Each light module of a signal tower passes a circuit upward and moves it 40 degrees round on the way. This conductor does that; a tower holds nine, so the yearly need is 180,000. Heights count from the shoulder under the module. At the bottom it must plug against a fixed 1.2 mm wire, centred at 6.5 high, which pushes it inward by 0.7 mm from its 15 mm radius; 1.5 to 4 N is wanted there. Guide holes of 1.3 mm lie at 22 and 52.6 high. A plate with its top at 57.6 carries the conductor, and a ceiling is at 65.7. On top it must offer the next module's 1.2 mm pin the same push at 64.2 high, 40 degrees back, backed by a post at radius 16.1. That pin swings in over 25 degrees. The current is up to 45 mA.

One length of 1.2 mm phosphor bronze can be pin, conductor and contact at once, with no joint inside the module. The material must spring, carry current and take tin.

The pin's end is at 5.4 high, so it reaches past the wire it meets. With 15.5 mm overhanging the lower guide and about 30 mm between guides, 3EId/(a²(L+a)) gives some 2 N at 0.7 mm. The bending stress is near 200 MPa, which hard bronze wire stands.

At 58.2 high the wire turns and lies on the plate, which sets the height of its tip. It then rises at radius 16.5, outside the path of the next pin, and ends in a straight leg 15.5 mm from the axis. That leg pushes the next pin in by 0.7 mm. All bends share a 2.5 mm radius, so a wire former needs one bending tool.

CAD program (build123d, mm):

```python
"""Through wire."""

from math import cos, radians, sin
from build123d import *

WALL = 2
PITCH = 57.7
SPACING = 40
WIRE_D = 1.2
BEND_R = 2.5
PIN_R, PIN_Z, PRELOAD = 15, 5.4, 0.7  # 2 to 4 N at each contact
LEG_R, LEG_Z, LEG_TIP = PIN_R + WIRE_D - PRELOAD, 6.5, 2.5
RISER = SPACING / 2
SOCKET_Z = 55.6
JOG_Z = SOCKET_Z + WALL + WIRE_D / 2  # the wires lie on the socket, which sets the height of their tips


def polar(r, angle, z=0):
    return Vector(r * cos(radians(angle)), r * sin(radians(angle)), z)


def riser(at, z=0):
    """Upright of a wire whose leg touches its pin on +x."""
    return polar(LEG_R / cos(radians(at)), at, z)


def wire_path(pin_at, riser_at, top=None):
    """Pin, jog, upright and, unless it ends at top, the leg that the next module's pin meets on +x"""
    start = [polar(PIN_R, pin_at, PIN_Z), polar(PIN_R, pin_at, JOG_Z), riser(riser_at, JOG_Z)]
    return start + ([riser(riser_at, top)] if top else leg(riser_at, PITCH + LEG_Z))


def leg(riser_at, z):
    return [riser(riser_at, z), Vector(LEG_R, -LEG_TIP, z)]


THROUGH_PATH = wire_path(SPACING, RISER)
corners = THROUGH_PATH

with BuildPart() as wire:
    with BuildLine():
        FilletPolyline(*corners, radius=BEND_R)
    with BuildSketch(Plane(corners[0])):
        Circle(WIRE_D / 2)
    sweep()

result = wire.part
```
